Three cross members hold a laboratory deck above a cabinet's floor plate. All three are alike, which makes 300 a year.

Floor and deck lie 112 mm apart. Side covers leave 1,097 mm of length. Each member has one line of fixings across the cabinet, measured from the middle:
- floor: 5.5 mm holes at 0, ±250 and ±520, screwed from below;
- deck: M4 at ±530, and M3 at ±45, ±135, ±225 and ±315, screwed from above; the rear member takes M3 at ±45 only.

On that same line, the cabinet's M10 feet come up through the floor at ±375 under one of the members. Cable bundles up to 40 mm thick run from front to back at −510, −330 and ±165, halfway up. Thirty carriers full of sample tubes weigh up to 35 kg, and put up to 150 N on a member. Nobody can hold a nut once the deck is on.

The member is a constant section with threads top and bottom, so I saw it from a 6063 channel, 1,090 mm long, and anodise it. Foot and top flange point the same way. With one side open, the die is simple and the screws can be reached.

The web is 4 mm and carries the load straight down to the floor. The foot is 6 mm thick for its M5 threads; the top flange is 4 mm for M4 and M3. The fixing line lies 17 mm from the web's face, near the middle of the 30 mm flanges. 150 N there, even on one 90 mm stretch, bends the flange with 150 × 13 = 1,950 N mm on 240 mm³, or 8 MPa.

Four of the six 50 mm holes in the web pass the cables; those at +330 and +510 are spare. Every foot has two 11 mm holes for the M10 studs, so one drilling jig serves all three places.

The part in FreeCAD (millimetres):

```python
"""Bearer."""

import FreeCAD as App
import Part
from FreeCAD import Vector

UP = Vector(0, 0, 1)
DOWN = Vector(0, 0, -1)
FRONT = Vector(0, -1, 0)
SIDES = (-1, 1)
CLEAR = {2: 2.4, 2.5: 2.9, 3: 3.4, 4: 4.5, 5: 5.5, 6: 6.6, 8: 9, 10: 11}
BASE_Z = 810
BASE_T = 6
FLOOR_Z = BASE_Z + BASE_T
FEET = [(s * 375, y) for s in SIDES for y in (135, 687)]
BEARER_W = 30
BEARER_T = 4
BEARER_FOOT = 6
BEARER_L = 1090
BEARER_SCREWS, BEARER_WINDOWS, BAY_Z = (-520, -250, 0, 250, 520), (-510, -330, -165, 165, 330, 510), 872
CARRIER_Z, GUIDE_T, DECK_T = 935, 4, 3
DECK_Z = CARRIER_Z - GUIDE_T
BEARER_H = DECK_Z - DECK_T - FLOOR_Z
GUIDE_SCREWS = tuple(range(-315, 316, 90))
DECK_SCREW_X = 530


def drill(d, depth, way, *points):
    """Holes from the points of a face that looks the given way."""
    return [Part.makeCylinder(d / 2, depth, Vector(*p), way * -1) for p in points]


def bearer():
    """A channel along x whose flanges point to the rear; y = 0 is the face of its web."""
    t, line = BEARER_T, BEARER_W / 2 + 2
    corners = [(0, 0), (BEARER_W, 0), (BEARER_W, BEARER_FOOT), (t, BEARER_FOOT), (t, BEARER_H - t), (BEARER_W, BEARER_H - t), (BEARER_W, BEARER_H), (0, BEARER_H)]
    profile = Part.makePolygon([Vector(-BEARER_L / 2, y, z) for y, z in corners + corners[:1]])
    part = Part.Face(profile).extrude(Vector(BEARER_L, 0, 0))

    # the inner corners between web and flanges
    inner = [Vector(0, t, z) for z in (BEARER_FOOT, BEARER_H - t)]
    part = part.makeFillet(2, [e for e in part.Edges if any(e.CenterOfMass.distanceToPoint(p) < 0.01 for p in inner)])

    holes = drill(5, BEARER_FOOT, DOWN, *[(x, line, 0) for x in BEARER_SCREWS])
    holes += drill(4, t, UP, *[(s * DECK_SCREW_X, line, BEARER_H) for s in SIDES])
    holes += drill(3, t, UP, *[(x, line, BEARER_H) for x in GUIDE_SCREWS])
    holes += drill(50, t, FRONT, *[(x, 0, BAY_Z - FLOOR_Z) for x in BEARER_WINDOWS])
    holes += drill(CLEAR[10], BEARER_FOOT, DOWN, *[(x, line, 0) for x, y in FEET[::2]])
    return part.cut(holes)


result = bearer()
Part.show(result)
```
